The steep pouring tube of a copper kettle needs a hollow brace, since a knock at its tip would work on the solder at its root. Heights are from the stove, radii from the kettle's axis.

- Tube: axis through radius 112.5 mm at height 68 mm, leaning out 18.5 degrees; 24 mm outside there, 0.11 mm wider per mm downward. Below that point it is cut open toward the kettle, from 5 mm behind its axis. In front of that cut, its root has its own 4 mm flange inside the cone. Its tip is 69 mm further up and takes 20 N sideways.
- Body: a 0.6 mm copper cone, 244 mm across its outer face at height 0, sloping in at 48.5 degrees. Its opening is cut to suit this part, with 0.5 mm play.
- Water passes through the brace and must drain back when the kettle stands.
- At least 1.5 L stays below the opening's top, which takes a height of 50 mm or more.
- 400 a year, without forming dies.

The brace closes the angle between cone and tube. It has a round back with two flat cheeks, so one bend over a bar forms it from a laser-cut blank. Soft copper, 0.6 mm thick, lets its edges be flared and flanged by hand. It is tinned inside.

The back has an inside radius of 11.5 mm, which gives about the tube's own width where they meet. The cheeks spread by 4 degrees each, because the tube widens downward too. The piece rises 15 degrees toward the tube, so water runs back into the body. The opening's top then comes about 67 mm up.

At the tube, the edge wraps round the outside and laps it by about 4 mm. At the cone, it passes through the wall and turns into a 4 mm flange inside, which covers the play. A push on the tip therefore meets flange and lap as well as solder.

CAD program (build123d, mm):

```python
"""Lower spout: the brace. The upper spout is the tube.

It is built in its place on the kettle, with z = 0 on the stove. The result is then moved: its origin is where the
axes of brace and tube cross, z runs along the brace toward the tube, and the round back faces -x.
"""

from math import cos, radians, sin, tan
from build123d import *

T = 0.6  # copper Cu-DHP: the cone half-hard, R240, the spout soft, R220
BASE_T = 0.8
NECK_T = 0.8
LAP, GAP = 3, 0.1  # overlap and play of a soldered joint
FOOT_D, SLOPE = 242, 48.5
NECK_D = 81
ELBOW = (112.5, 0, 68)  # where the axes of its two pieces cross
ELBOW_D, TIP_D, SPOUT_L = 24, 16.5, 69
SPOUT_LEAN = 18.5
DUCT_R, DUCT_RISE, SPLAY = 11.5, 15, 4  # the lower spout: inside of its back, its slope, its cheeks' spread
ROOT_W = 4
ROOT_R = 0.5
WINDOW, SADDLE, MITRE_R = (-5, 0), (-1, 4.5), 5  # corners (x, z) of the opening between its pieces, and of the lap round it
WALL_R, LIP_R = (NECK_D - NECK_T) / 2, (T + NECK_T) / 2 + GAP
SLANT = (FOOT_D / 2 - WALL_R) / cos(radians(SLOPE))
CONE_H = SLANT * sin(radians(SLOPE))
TAPER = (ELBOW_D - TIP_D) / 2 / SPOUT_L
MITRE = (90 - SPOUT_LEAN - DUCT_RISE) / 2
SPOUT_AT = Location(ELBOW, (0, SPOUT_LEAN, 0))
DUCT_AT = Location(ELBOW, (0, 90 - DUCT_RISE, 0))


def cone_room(depth):
    """All that lies deeper than that under the cone's outer face, in its place."""
    with BuildPart() as room, Locations((0, 0, BASE_T + T / 2 + LIP_R - (LIP_R - T / 2 + depth) / cos(radians(SLOPE)))):
        Cone(FOOT_D - WALL_R, WALL_R, 2 * CONE_H, rotation=(0, 0, 180))
    return room.part


def spout_radius(z):
    return ELBOW_D / 2 - TAPER * z


def duct_line(radius):
    """Across the lower spout: cheek, round back, cheek."""
    with BuildLine() as line:
        back = CenterArc((0, 0), radius, 90 + SPLAY, 180 - 2 * SPLAY)
        PolarLine(back @ 0, SPOUT_L, SPLAY)
        PolarLine(back @ 1, SPOUT_L, -SPLAY)
    return line.wire()


def spout_room(play):
    """The upper spout's taper as a solid, in its place."""
    with BuildPart() as room, Locations(SPOUT_AT):
        Cone(spout_radius(-SPOUT_L) + play, TIP_D / 2 + play, 2 * SPOUT_L)
    return room.part


def duct_room(wall, end=0):
    """The lower spout as a solid, in its place, ending that far behind the upper spout's axis."""
    with BuildPart() as room:
        with BuildSketch(DUCT_AT):
            with BuildLine():
                add(line := duct_line(DUCT_R + wall))
                Line(line @ 0, line @ 1)
            make_face()
        extrude(amount=SPOUT_L, both=True)
        split(bisect_by=Plane(SPOUT_AT * Rot(0, -90, 0)).offset(end))
    return room.part


def mitre_room(corner):
    """All that lies behind and below a corner (x, z) on the upper spout's side, in its place."""
    with BuildPart() as room:
        with BuildSketch(SPOUT_AT * Plane.XZ.location * Pos(*corner)) as side:
            Polygon((0, 0), (-SPOUT_L, SPOUT_L * tan(radians(MITRE))), (-SPOUT_L, -SPOUT_L), (0, -SPOUT_L), align=None)
            fillet(side.vertices().sort_by_distance((0, 0))[0], MITRE_R)
        extrude(amount=ELBOW_D, both=True)
    return room.part


def ease(wall, flange, radius):
    """Rounds a bend of the spout, along the line where the skins of two solids cross."""
    fillet([edge for edge in edges() if all(solid.shell().distance_to(edge @ 0.5) < 0.01 for solid in (wall, flange))], radius)


end = GAP - WINDOW[0]  # where the upper spout's flange takes over
with BuildPart() as spout:
    add([duct_room(T, end - LAP), spout_room(T + GAP) & mitre_room(SADDLE)])  # back and cheeks, and their lap on the upper spout
    add(cone_room(0), mode=Mode.SUBTRACT)
    add([duct_room(T, end), duct_room(T + ROOT_W, end) & cone_room(T + GAP)])  # the flange inside the cone
    add([duct_room(0), spout_room(GAP), cone_room(2 * T + GAP)], mode=Mode.SUBTRACT)
    ease(duct_room(T), cone_room(T + GAP) + spout_room(T + GAP), ROOT_R)
    ease(duct_room(0), cone_room(2 * T + GAP) + spout_room(GAP), ROOT_R + T)

result = Part([DUCT_AT.inverse() * spout.solid()])
```
